Two solar cells, 125 mm square with corners cut 9 mm, lie 2 mm apart in a white-backed laminate. A copper strip behind them joins them, and must touch them only at its solder joints: elsewhere it would short the contact fingers on their backs. This part insulates the strip and hides it from the front.

Measured from the middle of the gap, the strip's spine is 80 mm long and reaches 3.5 mm to each side. Three tabs a side, 4 mm wide at 38 mm centres, run on to 7 mm and are soldered to pads that start at the cell's edge. The solder is about 0.05 mm thick. The stack is laminated at 150 °C and then sees -40 to +85 °C; 560,000 are needed a year.

White polyester film insulates, hides the copper and stands the laminating heat. A steel-rule die cuts it cheaply in these numbers.

It is 0.05 mm thick, the same as the solder, so the copper lies flat across both. At 9 mm wide it reaches 1 mm beyond the spine on each side. Its length is 107 mm, the straight part of a cell's edge (125 - 2 x 9), so it passes the spine's ends by 13.5 mm and stops where the cut corners begin.

Six notches, 5 mm wide, leave 0.5 mm each side of the tabs for soldering. Where the spine crosses these margins only the laminating melt separates it from the cell, a risk I accept for the sake of the joints. Between opposite notches a 3 mm web remains. It still covers the 2 mm gap, with 0.5 mm over each cell, so no copper shows there either.

The part in CadQuery (millimetres):

```python
"""Gap shield."""

import cadquery as cq

CELL = 125
CELL_CORNER = 9
PAD_PITCH = 38
SHIELD_W, SHIELD_T, SHIELD_WEB, NOTCH_W = 9, 0.05, 3, 5  # the film under the copper strip's spine; the solder under its tabs is as thick
SHIELD_L = CELL - 2 * CELL_CORNER


def shield(thickness):
    """Hides an interconnect and keeps its spine off the cells' rear fingers; notched at the pads."""
    return (
        cq.Workplane("XY")
        .rect(SHIELD_L, SHIELD_W)
        .extrude(thickness)
        .rarray(PAD_PITCH, SHIELD_WEB + SHIELD_W, 3, 2)
        .rect(NOTCH_W, SHIELD_W)
        .cutBlind(thickness)
    )


result = shield(SHIELD_T)
```
